- Carries two live charging strips (29.2 V, 5 A) in the middle of a robot's bumper, and gives way when hit.
- Datum: midway between the strips, at their flat backs; x across, y into the robot, z up.
- Strips: brass, 148 x 12 mm at z = ±9.5, fronts curved R600 and 14 mm deep in the middle, back edges chamfered 1 mm. M4 threads behind at x = ±40, and at x = 0 for an 8 mm wide ring terminal, which reaches from x = 4 to x = -12.
- Two 8 mm shoulder screws, M6, seat at x = ±54, y = 17, z = 0. Round them are 15 mm pockets in a guide whose front, at y = 15, stops the block after 12 mm.
- A light beam crosses a 5 mm wide slot at x = 22, y = 35, open from z = -6.5 to 3.5; the block must break it after 4 mm.
- Bumper ends at x = ±95; hatch above at z = 28.5. Both need 3 mm of clearance. The block's lower edge is level with the base tray's, at z = -30.5.
- Springs push with 13 N at each screw.
- 300 a year.

The block is an insulator, a slider and a visible face in one. I mould it in flame-retardant ABS, drawn fore and aft and parted at its back.

It is 184 x 56 mm, which leaves the 3 mm to the bumper's ends and the hatch. Its front follows the strips' R600 curve and lies 6 mm behind their faces, so the dock touches only brass. A 3.8 mm rib separates the two pockets. Their floors are 3 mm thick, with R1.25 corners that the strips' chamfers clear. Windows of 20 x 10 mm let each terminal lie directly on its strip, because plastic in that joint would creep and loosen it.

Elsewhere the back is cored out to 2.5 mm walls. Two 13 mm bosses reach back to the screws' seats and enter the guide's pockets; each is drilled for an M6 insert. A tapered vane, 1.8 mm thick at its tip, ends at y = 31, 4 mm short of the beam.

CAD program (FreeCAD, mm):

```python
"""Contact block. The origin is on the floor under the robot's middle; the brief's datum lies at (0, -309, 72.5), with the same axes."""

import math
import FreeCAD as App
import Part
from FreeCAD import Vector

MOULD_WALL = 2.5
DRAFT = 1
INSIDE_R, ROOT_R = MOULD_WALL / 2, 0.6  # inside corners of the mouldings: between walls, and at the roots of small bosses
SKIRT_Z = 101
TRAY_Z = 42
TRAY_TOP = 97
CONTACT_HALF, CONTACT_Y, CONTACT_CROWN = 92, -317, 600
CONTACT_GAP = 3  # to the bumper's ends and the hatch; tray, guide, hooks and block stray by 1.7 together
CONTACT_WALL = 3
TERMINAL_WINDOW = (20, 10, 2)
STRIP_PLAY = 0.3
STRIP_L = 148
STRIP_H = 12
STRIP_Z = (63, 82)
STRIP_BACK_Y = -309
STRIP_SCREW_X = 40
STRIP_RIB = 3.8
CONTACT_BACK_Y = STRIP_BACK_Y + CONTACT_WALL
PIN_X = 54
PIN_Z = sum(STRIP_Z) / 2
PIN_BOSS_D, PIN_BOSS_L, PIN_INSERT_D, PIN_INSERT_L = 13, 14, 7, 8
PIN_Y = CONTACT_BACK_Y + PIN_BOSS_L
VANE_X, VANE_T, VANE_Z, VANE_GAP = 22, 2.4, (66, 74), 4  # so far the block moves before its vane breaks the switch's beam
CONTACT_SWITCH_Y = -274
CLEAR = {3: 3.4, 4: 4.5, 5: 5.5, 6: 6.6}


def pair(x, y):
    """Right, then left."""
    return [(x, y), (-x, y)]


def tan(angle):
    return math.tan(math.radians(angle))


def plinth(x, z, low, high, draft=DRAFT):
    """A drafted block along y: its top, at y = high, spans x and z."""
    sections = []
    for y in (low, high):
        more = abs(high - y) * tan(draft)
        x0, x1 = x[0] - more, x[1] + more
        z0, z1 = z[0] - more, z[1] + more
        sections.append(Part.makePolygon([
            Vector(x0, y, z0), Vector(x1, y, z0), Vector(x1, y, z1), Vector(x0, y, z1), Vector(x0, y, z0),
        ]))
    return Part.makeLoft(sections, True, False)


def taper(at, d, tip, root, draft=DRAFT):
    """A round boss along y, d across at y = tip."""
    more = abs(root - tip) * tan(draft)
    return Part.makeCone(d / 2, d / 2 + more, abs(root - tip), Vector(at[0], tip, at[1]), Vector(0, root - tip, 0))


def blind(at, y, d, depth):
    """The room of a drilled hole, from y towards the front."""
    x, z = at
    front = Vector(0, -1, 0)
    bore = Part.makeCylinder(d / 2, depth + 2, Vector(x, y + 2, z), front)
    point = Part.makeCone(d / 2, 0, d / 2 / tan(59), Vector(x, y - depth, z), front)
    return bore.fuse(point)


PINS = pair(PIN_X, PIN_Z)


def crowned(half, y, radius, back):
    """In plan: a bar whose front is an arc through y."""
    end = y + radius - math.sqrt(radius**2 - half**2)
    left, right = Vector(-half, end, 0), Vector(half, end, 0)
    arc = Part.Arc(left, Vector(0, y, 0), right).toShape()
    rest = Part.makePolygon([right, Vector(half, back, 0), Vector(-half, back, 0), left])
    return Part.Face(Part.Wire([arc] + rest.Edges))


def contact_body(depth=0):
    low, high = TRAY_Z + depth, SKIRT_Z - CONTACT_GAP - depth
    bar = crowned(CONTACT_HALF + 1, CONTACT_Y + depth, CONTACT_CROWN, CONTACT_BACK_Y).extrude(Vector(0, 0, TRAY_TOP + 10))
    return bar.common(plinth((depth + 0.2 - CONTACT_HALF, CONTACT_HALF - 0.2 - depth), (low + 0.2, high - 0.2), CONTACT_BACK_Y, CONTACT_Y))


def strip_pocket(z):
    """From the rib between the strips to the outer edge of the strip at that height."""
    half, way = STRIP_L / 2 + STRIP_PLAY, math.copysign(1, z - PIN_Z)
    span = sorted((PIN_Z + way * STRIP_RIB / 2, z + way * (STRIP_H / 2 + STRIP_PLAY)))
    pocket = plinth((-half, half), span, CONTACT_Y - 1, STRIP_BACK_Y)
    return pocket.makeFillet(INSIDE_R, [e for e in pocket.Edges if abs(e.CenterOfMass.y - STRIP_BACK_Y) < 0.01])


def contact_hollow():
    """The block is cored out from behind, round both pockets."""
    half, edge = STRIP_L / 2 + STRIP_PLAY + MOULD_WALL, STRIP_H / 2 + STRIP_PLAY + MOULD_WALL
    core = plinth((-half, half), (STRIP_Z[0] - edge, STRIP_Z[1] + edge), CONTACT_Y - 1, CONTACT_BACK_Y)
    hollow = contact_body(MOULD_WALL).cut(core)
    corners = [e for e in hollow.Edges if e.BoundBox.YLength > max(e.BoundBox.XLength, e.BoundBox.ZLength)]
    hollow = hollow.makeFillet(MOULD_WALL, corners)
    floor = max((f for f in hollow.Faces if isinstance(f.Surface, Part.Cylinder)), key=lambda f: f.Area)
    return hollow.makeFillet(INSIDE_R, floor.Edges)


def terminal_window(x, z):
    width, height, radius = TERMINAL_WINDOW
    window = Part.makeBox(width, CONTACT_WALL, height, Vector(x - width / 2, STRIP_BACK_Y, z - height / 2))
    return window.makeFillet(radius, [e for e in window.Edges if e.BoundBox.YLength > CONTACT_WALL / 2])


def contact_blank():
    """The insulator of the charging strips. Each terminal reaches its strip through a window, so that no plastic lies in the joint."""
    insulator = contact_body().cut([contact_hollow(), *map(strip_pocket, STRIP_Z)])
    vane = plinth((VANE_X - VANE_T / 2 + 0.3, VANE_X + VANE_T / 2 - 0.3), VANE_Z, CONTACT_BACK_Y, CONTACT_SWITCH_Y - VANE_GAP, 0.6)
    insulator = insulator.fuse([vane, *[taper(at, PIN_BOSS_D, PIN_Y, CONTACT_BACK_Y) for at in PINS]]).removeSplitter()
    # the roots of the vane and the bosses
    roots = [
        e for e in insulator.Edges
        if abs(e.CenterOfMass.y - CONTACT_BACK_Y) < 0.01
        and abs(e.CenterOfMass.x) < STRIP_L / 2
        and STRIP_Z[0] < e.CenterOfMass.z < STRIP_Z[1]
    ]
    insulator = insulator.makeFillet(ROOT_R, roots)
    holes = [taper(at, 6.2, CONTACT_BACK_Y, PIN_Y) for at in PINS]
    for z in STRIP_Z:
        for x in (-STRIP_SCREW_X, STRIP_SCREW_X):
            holes.append(Part.makeCylinder(CLEAR[4] / 2, CONTACT_WALL, Vector(x, STRIP_BACK_Y, z), Vector(0, 1, 0)))
        holes.append(terminal_window(-4, z))
    return insulator.cut(holes)


insulator = contact_blank().cut([blind(at, PIN_Y, PIN_INSERT_D, PIN_INSERT_L) for at in PINS])

result = insulator
Part.show(result)
```
